Under the front body of a six-wheeled carrier, motor and wiring need a belly that keeps out mud and comes off from below with the axle in place.

Datum: front axle, centreline, ground.
- Frame: 596 mm wide from 191 mm ahead of the axle to 255 mm behind it. It narrows to 388 mm at 284 mm ahead, and to a 400 mm wide bulkhead whose rear face is 335 mm behind.
- Skins welded round the frame's narrowing ends: they reach down to 182 mm height, as the bulkhead does.
- Axle tube: 60 mm across, through both sides at 300 mm height.
- Saddles: 110 mm long, they close the space from the axle tube up to the rails' underside at 356 mm. Their outer faces are 294 mm from the centreline.
- M6 threads in each rail's side at 386 mm height: 140 and 60 mm ahead, 60 and 200 mm behind.
- M6 threads facing down, in faces at 182 mm height, 70 mm each side of the centreline: 271.7 mm ahead, 312.5 mm behind.
- Sides end at 397 mm; ground clearance at least 150 mm.
- Load: 15 kg of mud, shaken at 5 g. Water must run out.
- 20 a year.

The pan has to pass a fixed axle on its way up, so each side gets a slot open at the top. It is 64 mm wide with its round end on the axle's centre, which leaves 2 mm beside and below the tube. Above the tube, saddle and rail stand behind the slot and stop clods. The saddle stands 4 mm inside the pan's side, so thin mud can still creep in there and round the tube.

Floor and two sides are one sheet of 2 mm mild steel with two straight folds. The sides stop where the frame begins to narrow. From there only flat tongues run on to nose and bulkhead, so no corner has to be folded or welded.

The underside lies at 180 mm, which leaves 177 mm under the screw heads. Mud and the pan's own 8.3 kg pull with 1140 N at 5 g, or 95 N on each of twelve screws. Their 7.5 mm holes forgive a welded frame. Two 10 mm holes on the centreline, near the ends of the folded part, let water out.

The part in build123d (millimetres):

```python
"""Front pan. x runs to the tail from the front axle; z runs up from the pan's underside, 180 mm above the ground."""

import math
from build123d import *

TYRE_R = 300
AXLE_Z = TYRE_R
AXLE_X = (0, 1200, 1870)
SKIN = 2
TRAY = 3
SHELF_T = 4
LUG = 6
PLATE = 10
BEND_R = {SKIN: 2, TRAY: 3, SHELF_T: 4, LUG: 8}
FIT_UP = 0.15  # between a frame and the skin that is welded round it
COVER_HOLE = 7.5  # for M6 screws into a weldment
WEEP_D = 10  # drains
FRAME_HALF, FRAME_Z = 298, 386
TUB_TOP = 397
SILL, SILL_PITCH = (25, 180), 140  # bars with the downward threads, which the pan's ends are screwed to
FRONT_NOSE, FRONT_TAIL = -284, 325
FRONT_PLAN = [(FRONT_NOSE, -194), (-191, -FRAME_HALF), (255, -FRAME_HALF), (FRONT_TAIL, -200)]  # left half of the frame's outside
FRONT_BELLY = 180
FRONT_PAN_SCREWS = (-140, -60, 60, 200)
AXLE_TUBE_D = 60
AXLE_SLOT = AXLE_TUBE_D + 4
BULKHEAD_HALF = 200


def heading(a, b):
    return math.degrees(math.atan2(b[1] - a[1], b[0] - a[0]))


def polar(radius, angle, about=(0, 0)):
    return about[0] + radius * math.cos(math.radians(angle)), about[1] + radius * math.sin(math.radians(angle))


def turn(a, b, c):
    """Degrees by which a path turns left at b."""
    return (heading(b, c) - heading(a, b) + 180) % 360 - 180


def shifted(path, gap):
    """The path moved to its left by gap."""
    corners = [polar(gap / math.cos(math.radians(turn(a, b, c) / 2)), heading(a, b) + turn(a, b, c) / 2 + 90, b)
               for a, b, c in zip(path, path[1:], path[2:])]
    return [polar(gap, heading(*path[:2]) + 90, path[0]), *corners, polar(gap, heading(*path[-2:]) + 90, path[-1])]


def other_side(half):
    return [(x, -y) for x, y in reversed(half)]


def inset(plan, gap):
    """The left half of a body's plan, moved inward all round."""
    return shifted([other_side(plan)[-1], *plan, other_side(plan)[0]], gap)[1:-1]


def all_round(plan):
    return plan + other_side(plan)


SIDES = (-1, 1)
FRONT_SKIN = inset(FRONT_PLAN, -FIT_UP)
BULKHEAD_BACK = FRONT_TAIL + PLATE
FRONT_SILLS = [FRONT_SKIN[0][0] + SILL[0] / 2, FRONT_TAIL - SILL[0] / 2]


def strip(path, t, plane=Plane.XY, radii=None):
    """The section of a folded sheet whose metal lies to the right of the path. radii: inside each bend."""
    back = shifted(path, -t)
    with BuildSketch(plane) as section:
        Polygon(*back, *reversed(path))
        for k, radius in enumerate(radii or [BEND_R[t]] * (len(path) - 2), 1):
            left = turn(*path[k - 1:k + 2]) > 0
            for corner, r in ((path[k], radius + t * (not left)), (back[k], radius + t * left)):
                fillet(section.vertices().sort_by_distance((*corner, 0))[0], r)
    return section.sketch


plan = FRONT_PLAN
belly = FRONT_BELLY
axles = AXLE_X[:1]
screws = FRONT_PAN_SCREWS
sills = FRONT_SILLS

top = TUB_TOP - belly
start, end = plan[1][0] + 1, plan[2][0] - 1
edge = FRAME_HALF - 2 * SKIN
ends = inset(plan, -SKIN)
with BuildPart() as piece:
    fold = [(-FRAME_HALF, top), (-FRAME_HALF, SKIN), (FRAME_HALF, SKIN), (FRAME_HALF, top)]
    extrude(strip(fold, SKIN, Plane.YZ.offset(start)), amount=end - start, dir=(1, 0, 0))
    with BuildSketch():
        Polygon(*all_round([ends[0], (start - 2 * SKIN, -edge), (start, -edge)]))
        if len(plan) > 3:
            Polygon(*all_round([(end, -edge), (end + 2 * SKIN, -edge), (BULKHEAD_BACK, -BULKHEAD_HALF)]))
    extrude(amount=SKIN)
    with BuildSketch(Plane.XZ):
        with Locations(*[(x, top) for x in axles]):
            SlotCenterToCenter(2 * (TUB_TOP - AXLE_Z), AXLE_SLOT, rotation=90)
        with Locations(*[(x, FRAME_Z - belly) for x in screws]):
            Circle(COVER_HOLE / 2)
    extrude(amount=FRAME_HALF + 2 * SKIN, both=True, mode=Mode.SUBTRACT)
    with Locations((start + 2 * WEEP_D, 0), (end - 2 * WEEP_D, 0)):
        Hole(WEEP_D / 2)
    with Locations(*[(x, side * SILL_PITCH / 2) for x in sills for side in SIDES]):
        Hole(COVER_HOLE / 2)

result = piece.part
```
